Insulating body that brings one 34.5 kV cable connection through the wall of an oil-filled transformer tank.

- Datum: the wall's outer face, on the bushing's axis.
- Conductor: copper stem, 32 mm in diameter, from 140 mm outside to a shoulder 135 mm inside, 600 A.
- Outside: interface C for a screened elbow. The cone tapers from 56 to 46 mm over 90 mm and ends with the stem; the elbow's cuff grips a 70 mm collar.
- Wall: 6 mm thick, hole 65 mm, three 9.5 mm studs on a 111 mm circle, 35 mm long. A 6 mm clamp ring and 8.8 mm nuts go on them.
- Gasket: nitrile ring 63 × 83 mm, 5 mm thick, squeezed to 4 mm.
- Earth screen: brass gauze, 53 mm in diameter, from 30 mm inside to 45 mm outside, with a tag for the clamp.
- 150 kV impulse; oil at 75 kPa.
- 1,200 a year.

Epoxy cast under vacuum bonds to stem and screen without voids, where discharges would start. The screen keeps the field in the resin as it passes the earthed wall. At 34.5 / √3 = 19.9 kV the stress at the stem is 19.9 / (16 × ln(26.25 / 16)) = 2.5 kV/mm. The impulse level is to be tested.

Under oil a shank of 63 mm reaches 124 mm past the wall's inner face for creepage, and tapers to 48 mm. It stops 5 mm short of the stem's shoulder, so the connection bears on copper.

The flange is 98 mm across, to pass inside the studs. Its 3 mm rim lands on the wall and leaves a recess 4 mm deep, which sets the gasket's squeeze. With clamp and nut the stack is 18 + 6 + 8.8 = 32.8 mm on 35 mm studs.

The mould opens sideways, and a slide from the oil end forms the recess. A conductive coat on flange and collar carries earth to the elbow's cuff.

The model, in OpenSCAD:

```openscad
// HV bushing. Cone C outside, and a shank that passes the bushing well hole.
//
// An earthed screen is cast in, and a conductive coat on flange and collar
// carries the earth on to the elbow's cuff.

$fn = 96;
eps = 0.01;

GASKET_T = 4;
CONE_TIP = 46;
CONE_FOOT = 56;
CONE_L = 90;
CONE_COLLAR = 70;
BUSHING_FLANGE_T = 14;
BUSHING_NECK = 50;
GASKET_STOP = 3;
HV_FLANGE_D = 98;
HV_SHANK_D = 63;
HV_SHANK_L = 130;
STEM_D = 32;
HV_SHANK_TIP = 48;
HV_SHANK_PLAIN = 45;
SCREEN_R = 26.5;
SCREEN_T = 0.5;
SCREEN_RIM = 1.5;
SCREEN_ENDS = [-30, 45];
SCREEN_TAG = [18, 8, 1];  // length, width, thickness

seat = GASKET_T;
top = GASKET_T + BUSHING_FLANGE_T;
shank = HV_SHANK_D / 2;
rim = HV_FLANGE_D / 2 - GASKET_STOP;

// Gauze with rolled rims; its tag lies bare under the bushing's clamp.
module hv_screen() {
    rotate_extrude() {
        // the resin runs through its meshes; it is drawn as sheet
        translate([SCREEN_R - SCREEN_T / 2, SCREEN_ENDS[0]])
            square([SCREEN_T, SCREEN_ENDS[1] - SCREEN_ENDS[0]]);
        for (z = SCREEN_ENDS)
            translate([SCREEN_R, z])
                circle(r = SCREEN_RIM, $fn = 24);
    }
    translate([-SCREEN_TAG[1] / 2, SCREEN_R, top - SCREEN_TAG[2]])
        cube([SCREEN_TAG[1], SCREEN_TAG[0], SCREEN_TAG[2] + eps]);
}

// Half section (radius, z) of the resin body.
module body_section() {
    polygon([
        [STEM_D / 2, -HV_SHANK_L],
        [HV_SHANK_TIP / 2, -HV_SHANK_L],
        [shank, -HV_SHANK_PLAIN],
        [shank, seat],
        [rim, seat],
        [rim, 0],
        [HV_FLANGE_D / 2, 0],
        [HV_FLANGE_D / 2, top],
        [CONE_COLLAR / 2, top],
        [CONE_COLLAR / 2, BUSHING_NECK],
        [CONE_FOOT / 2, BUSHING_NECK],
        [CONE_TIP / 2, BUSHING_NECK + CONE_L],
        [STEM_D / 2, BUSHING_NECK + CONE_L]
    ]);
}

difference() {
    rotate_extrude() body_section();
    hv_screen();
}
```
